The left flank of a patrol robot's rain hood meets the hood's middle panel along a line through (-485, -123, 292), (-294, -148, 368), (370, -148, 368) and (476, -168, 292), and straight down the rims from both its ends, in mm from the road under the robot's centre, x rearward and z up. Below, the chassis plate's top is at z 263 and its edge runs 3.5 inside the line (-485, -123), (-370, -286), (370, -286), (476, -168); water must drip off outside that edge, and people lift the hood here with 100 N. Upright strip lamps, 18 high, face outward at (-427.5, -204.5, 278) and (423, -227, 278), each with M3 screws 100 apart and a 7 mm lead bush midway; 100 hoods a year.

Because people lift the hood, it should be light, and it has to stand rain: 2 mm 5052 sheet, cut by laser and folded.

One blank holds six faces. A slope falls 76 mm over 138 mm, about 29 degrees, so water runs off. A triangle at each end turns the slope to the cut-off corner, and three upright rims follow the plan. That leaves only two short seams between the rims, besides the joint to the middle panel. These two seams have a root gap of about 0.2 mm for the weld, the joint to the middle panel has only 0.05 mm, and bends have an inside radius of 2 mm.

The rims run from z 292 down to 262. They hang 1 mm below the plate's top and outside its edge, so drips fall clear. Their 30 mm of height also gives each 18 mm lamp a flat, upright seat, with two 3.4 mm screw holes and one of 7.4 mm for the lead's bush.

The rims' lower edges, where hands lift the hood, would be sharp if they stayed as the laser leaves them, and could cut. So both corners of these edges are broken by 0.3 mm, before the hood is painted.

CAD program (build123d, mm):

```python
"""Deck left."""

import math
from build123d import *

SIDES = (-1, 1)
CLEAR = {3: 3.4, 4: 4.5, 5: 5.5, 8: 9}  # clearance holes, ISO 273 medium
SEAM = 0.2  # root gap of a welded seam within the sheet; the joint to a piece beside it has a quarter of this
EDGE_BREAK = 0.3  # on cut edges that a hand meets
BASE_TOP = 263
SKIN = 2
DECK_TOP, RIM_TOP, RIM_FOOT = 368, 292, BASE_TOP - 1  # the rim hangs over the base plate, and sheds the rain outside it
DECK_XS, DECK_Y = (-294, 370), 148  # the flat top
SHOULDER_X, SHOULDER_Y = 370, 286
NOSE, TAIL = (-485, 123), (476, 168)
RIM_MID = 278
STRIP_SCREW_X = 50
STRIP_BUSH = (7, 4)


def seat(origin, out=(0, 0, 1), x=None):
    x = x or ((1, 0, 0) if abs(Vector(out).X) < 1e-9 else Vector(0, 0, 1).cross(Vector(out)))
    return Plane(origin, x_dir=x, z_dir=out).location


def spots(place, points, z=0):
    return [place * Pos(x, y, z) for x, y in points]


def corner_seat(end, side):
    a, b = Vector(math.copysign(SHOULDER_X, end[0]), side * SHOULDER_Y, RIM_MID), Vector(end[0], side * end[1], RIM_MID)
    return seat((a + b) / 2, (b - a).cross(Vector(0, 0, -side * math.copysign(1, end[0]))).normalized())


STRIP_SEATS = [[corner_seat(end, side) for side in SIDES] for end in (NOSE, TAIL)]
STRIP_SCREWS = [(-STRIP_SCREW_X, 0), (STRIP_SCREW_X, 0)]


def pierce(d, places, depth=4):
    """Round holes, to a depth on both sides of each place."""
    with Locations(*places):
        Cylinder(d / 2, 2 * depth, mode=Mode.SUBTRACT)


def fold(t, *facets, beside=()):
    """Sheet of thickness t behind flat facets, bent to an inside radius of t.

    The first facet's corners run anticlockwise as seen from outside. Each further facet is bent from the first
    earlier one that shares an edge with it; any other shared edge is a seam, left open for its weld, as are the
    edges shared with the facets of a piece `beside` it.
    """
    facets, beside = ([[Vector(p) for p in f] for f in group] for group in (facets, beside))
    edges = lambda f: list(zip(f, f[1:] + f[:1]))
    way = lambda f, i: (f[(i + 1) % len(f)] - f[i]).normalized()
    normal = lambda f: sum((a.cross(b) for a, b in edges(f)), Vector()).normalized()

    def shared(f, g):
        for i, (a, b) in enumerate(edges(f)):
            for j, ends in enumerate(edges(g)):
                low, high = sorted((p - a).dot(way(f, i)) for p in ends)
                if all((p - a).cross(way(f, i)).length < 1e-5 for p in ends) and min(high, (b - a).length) - max(low, 0) > 1:
                    return i, j

    setback, bends = [[0] * len(f) for f in facets], []
    for k, child in enumerate(facets):
        for other in (f for f in beside if shared(child, f)):
            setback[k][shared(child, other)[0]] = t * math.tan(math.acos(abs(normal(child).dot(normal(other)))) / 2) + SEAM / 8
        for count, m in enumerate([m for m in range(k) if shared(facets[m], child)]):
            i, j = shared(facets[m], child)
            if way(facets[m], i).dot(way(child, j)) > 0:
                child.reverse()
                i, j = shared(facets[m], child)
            turn = math.atan2(normal(facets[m]).cross(normal(child)).dot(way(facets[m], i)), normal(facets[m]).dot(normal(child)))
            if count:
                setback[m][i] = setback[k][j] = t * math.tan(turn / 2) + SEAM / 2
            else:
                setback[m][i] = setback[k][j] = (2 * t if turn > 0 else t) * math.tan(abs(turn) / 2)
                bends.append((m, i, k, j, turn))
    flats = [[p + (way(f, i) * s[i - 1] - way(f, i - 1) * s[i]) / way(f, i - 1).cross(way(f, i)).dot(normal(f)) for i, p in enumerate(f)] for f, s in zip(facets, setback)]
    solids = [Solid.extrude(Face(Wire.make_polygon(f)), normal(f) * -t) for f in flats]
    for m, i, k, j, turn in bends:
        (a, b), u, n = edges(flats[m])[i], way(flats[m], i), normal(flats[m])
        low, high = sorted((p - a).dot(u) for p in edges(flats[k])[j])
        a, b = a + u * max(low, 0), a + u * min(high, (b - a).length)
        axis = Axis(a - n * 2 * t, u) if turn > 0 else Axis(a + n * t, -u)
        solids.append(Solid.revolve(Face(Wire.make_polygon([a, b, b - n * t, a - n * t])), math.degrees(abs(turn)), axis))
    return solids[0].fuse(*solids[1:]).clean()


def deck_outline():
    half = [NOSE, (-SHOULDER_X, SHOULDER_Y), (SHOULDER_X, SHOULDER_Y), TAIL]
    return [(x, -y) for x, y in half] + half[::-1]


def deck_facets(k):
    """Slope and rim at the nose (0), left (1), tail (2) or right (3); a side has its two corners too."""
    top = [(DECK_XS[0], -DECK_Y, DECK_TOP), (DECK_XS[1], -DECK_Y, DECK_TOP), (DECK_XS[1], DECK_Y, DECK_TOP), (DECK_XS[0], DECK_Y, DECK_TOP)]
    eave, hem = ([Vector(*p, z) for p in deck_outline()] for z in (RIM_TOP, RIM_FOOT))
    rim = lambda n: [eave[n - 1], eave[n], hem[n], hem[n - 1]]
    slope = [top[k], top[k - 1], eave[2 * k - 1], eave[2 * k]]
    if k % 2:
        return [slope, [top[k - 1], eave[2 * k - 2], eave[2 * k - 1]], [top[k], eave[2 * k], eave[2 * k + 1]], rim(2 * k - 1), rim(2 * k + 1), rim(2 * k)]
    return [slope, rim(2 * k)] if k else [top, slope, rim(0)]


side = -1

with BuildPart() as sheet:
    add(fold(SKIN, *deck_facets(2 + side), beside=deck_facets(0) + deck_facets(2)))
    for places in STRIP_SEATS:
        pierce(CLEAR[3], spots(places[side > 0], STRIP_SCREWS))
        pierce(STRIP_BUSH[0] + 0.4, [places[side > 0]])
    chamfer([edge for edge in sheet.edges().group_by(Axis.Z)[0] if edge.length > 2 * SKIN], EDGE_BREAK)  # along the rims' feet, but not across their welded ends

result = sheet.part
```
